Six 25 mm suction cups on a robot's gripper lift flat panels of 400 × 250 mm and up, and this part carries them. Each cup has an M5 spigot 4.5 mm long and pulls 21 N; its hose elbow screws in from behind with another 4 mm of M5. Measured from the tool axis, two bars of 110 × 12 mm support the part from behind at y ±57. Each has holes for M6 screws at x −45, 0 and 45 and for 6 mm dowels at x ±25. A sensor holder, 62 mm across its screws, sticks through on the axis. Two small hose manifolds, two hose clips and a 4 mm reference pin, standing out from one edge, are also carried. The robot lifts 12 kg in all, gripper included. 300 a year.

Every gram here comes off the payload. One flat plate of 6061-T6, 350 × 220 × 10 mm, weighs about 1.9 kg; in steel it would be 5.4. It is milled and anodised.

The thickness comes from the cups. Spigot and elbow meet in one through thread, and 4.5 + 4 = 8.5 mm leaves 1.5 mm between them for the air. Ten millimetres also leaves 3 mm on each side of the reference pin's hole in the edge.

The cups stand at x −150, 0 and 150 and y ±97. On the smallest panel they stay at least 15 mm inside its edge, and the wide spacing resists tilting. A 100 mm window clears the sensor holder and its screws by 19 mm. The M6 heads are sunk 6 mm, flush with the front, so they can't mark a panel that swings in. The sensor holder stands 9 mm out of the front, but the cups stand 25 mm out, and 14 mm of that is bellows: squashed flat, they still keep a flat panel 25 − 14 = 11 mm off. A corner that comes in between the cups can still strike the holder.

The model, in CadQuery:

```python
"""Tool plate."""

import cadquery as cq

LEAD = 0.5
CLEAR = {6: 6.6}
CLIP_REACH = 8
HOSE_D = 4
SPACER_AT = 57
TOOL_PLATE, TOOL_T, TOOL_R, TOOL_WINDOW = (350, 220), 10, 10, 100
TOOL_SCREWS, TOOL_DOWELS = (-45, 0, 45), (-25, 25)
CUPS = [(x, y) for y in (-97, 97) for x in (-150, 0, 150)]
MANIFOLDS, MANIFOLD_SCREWS = [(-63.5, -79), (-63.5, 79)], (-18.5, 18.5)
PLATE_CLIPS = [(61, s * (84 + HOSE_D / 2 + CLIP_REACH)) for s in (-1, 1)]
TEACH_PIN_AT = -29
TEACH_PIN_D = 4
TEACH_PIN_IN = 20

screws = [(x, s * SPACER_AT) for s in (-1, 1) for x in TOOL_SCREWS]
dowels = [(x, s * SPACER_AT) for s in (-1, 1) for x in TOOL_DOWELS]
small = [(x + s, y) for x, y in MANIFOLDS for s in MANIFOLD_SCREWS] + PLATE_CLIPS + [(123, 0)]

plate = (
    cq.Workplane("XY")
    .box(*TOOL_PLATE, TOOL_T, centered=(True, True, False))
    .edges("|Z")
    .fillet(TOOL_R)
    .faces(">Z")
    .workplane(origin=(0, 0, 0))
    .hole(TOOL_WINDOW)
    .faces(">Z")
    .workplane(origin=(0, 0, 0))
    .pushPoints(screws)
    .cboreHole(CLEAR[6], 11, 6)
    .faces(">Z")
    .workplane(origin=(0, 0, 0))
    .pushPoints(dowels)
    .cskHole(6, 6 + 2 * LEAD, 90)
    .faces(">Z")
    .workplane(origin=(0, 0, 0))
    .pushPoints(CUPS)
    .hole(5)
    .faces(">Z")
    .workplane(origin=(0, 0, 0))
    .pushPoints(small)
    .hole(3)
)

# The reamed hole for the teach pin, with its lead and the end of its pilot drill
r = TEACH_PIN_D / 2
d, full = TEACH_PIN_D - 0.1, TEACH_PIN_IN + 1.5
pin = (
    cq.Workplane("XY", origin=(-TOOL_PLATE[0] / 2, TEACH_PIN_AT, TOOL_T / 2))
    .polyline([
        (0, 0),
        (0, r + LEAD),
        (LEAD, r),
        (TEACH_PIN_IN, r),
        (TEACH_PIN_IN, d / 2),
        (full, d / 2),
        (full + 0.3 * d, 0),
    ])
    .close()
    .revolve(360, (0, 0, 0), (1, 0, 0))
)

result = plate.cut(pin)
```
